Across the back of a palletizing cell's base runs a member that spreads the rear feet and stops two pallets. Take x from the cell's centre line, and depth from the member's top, which is level with the base's 625 mm wide steel deck in front of it. Two steel posts with feet stand under it at x = ±474 mm, 25 mm behind its front face, and each pushes up with as much as 1.5 kN. In the front face, at x = ±420 mm and 22 mm down, sit two M12x1 photocells, 45 mm long, whose cables come from the cabinet above near x = 100 mm. They stand 4 mm proud of that face, so a steel stop, 30 mm wide, 28 mm high and 8 mm thick, sits on it 32 mm to each side of either photocell, 20 mm down, and takes the pallet's push. Plastic plugs shut the member's ends. Two 30 mm steel bosses join the rear face at x = -20 and 400 mm, 20 mm down. The floor is 160 mm below the top, and pallet truck forks need the lowest 85 mm. Fifty are built a year, for indoor use.

The beam has to be stiff, weldable and hollow, since the photocells and their cables need a protected place. Rectangular S235 tube does all three: 100 x 40 mm with a 3 mm wall, sawn to 1,000 mm, so that it covers both posts.

I lay it flat. The 94 mm inside takes a 45 mm photocell and leaves room for its cable to bend, and the underside stays 120 mm above the floor.

A post pushes 161.5 mm outside the deck's edge: 1,500 x 161.5 = 242 N m, or about 22 MPa in the tube. The wall is therefore ample, and it also gives the photocells three turns of thread.

Only three holes are drilled: one for each photocell in the front wall, and a 16 mm hole in the top at x = 100 mm for a cable grommet. Posts, stops and bosses are welded on, and the beam is coated with the base.

CAD program (OpenSCAD, mm):

```openscad
// Rear beam.

$fn = 96;

DECK_Z = 160;
BEAM = [1000, 100, 40];
TUBE_WALL = 3;
TUBE_R = 5;
PALLET_SENSOR = [420, 138];
BEAM_HOLE_X = 100;
BEAM_HOLE = 16;
eps = 0.01;


// Cuts through a wall of this depth, down from the origin.
module hole(d, depth) {
    translate([0, 0, -depth - eps])
        cylinder(d = d, h = depth + 2 * eps);
}

module rounded_rectangle(w, h, r) {
    offset(r = r)
        square([w - 2 * r, h - 2 * r], center = true);
}

// A steel tube along X, about the origin.
module box_tube(w, h, length, wall = TUBE_WALL) {
    rotate([90, 0, 90])
        linear_extrude(height = length, center = true)
            difference() {
                rounded_rectangle(w, h, TUBE_R);
                rounded_rectangle(w - 2 * wall, h - 2 * wall, TUBE_R - wall);
            }
}

module rear_beam() {
    difference() {
        box_tube(BEAM[1], BEAM[2], BEAM[0]);

        for (side = [-1, 1])
            translate([side * PALLET_SENSOR[0], -BEAM[1] / 2, PALLET_SENSOR[1] - DECK_Z + BEAM[2] / 2])
                rotate([90, 0, 0])
                    hole(12, TUBE_WALL);

        translate([BEAM_HOLE_X, 0, BEAM[2] / 2])
            hole(BEAM_HOLE, TUBE_WALL);
    }
}

rear_beam();
```
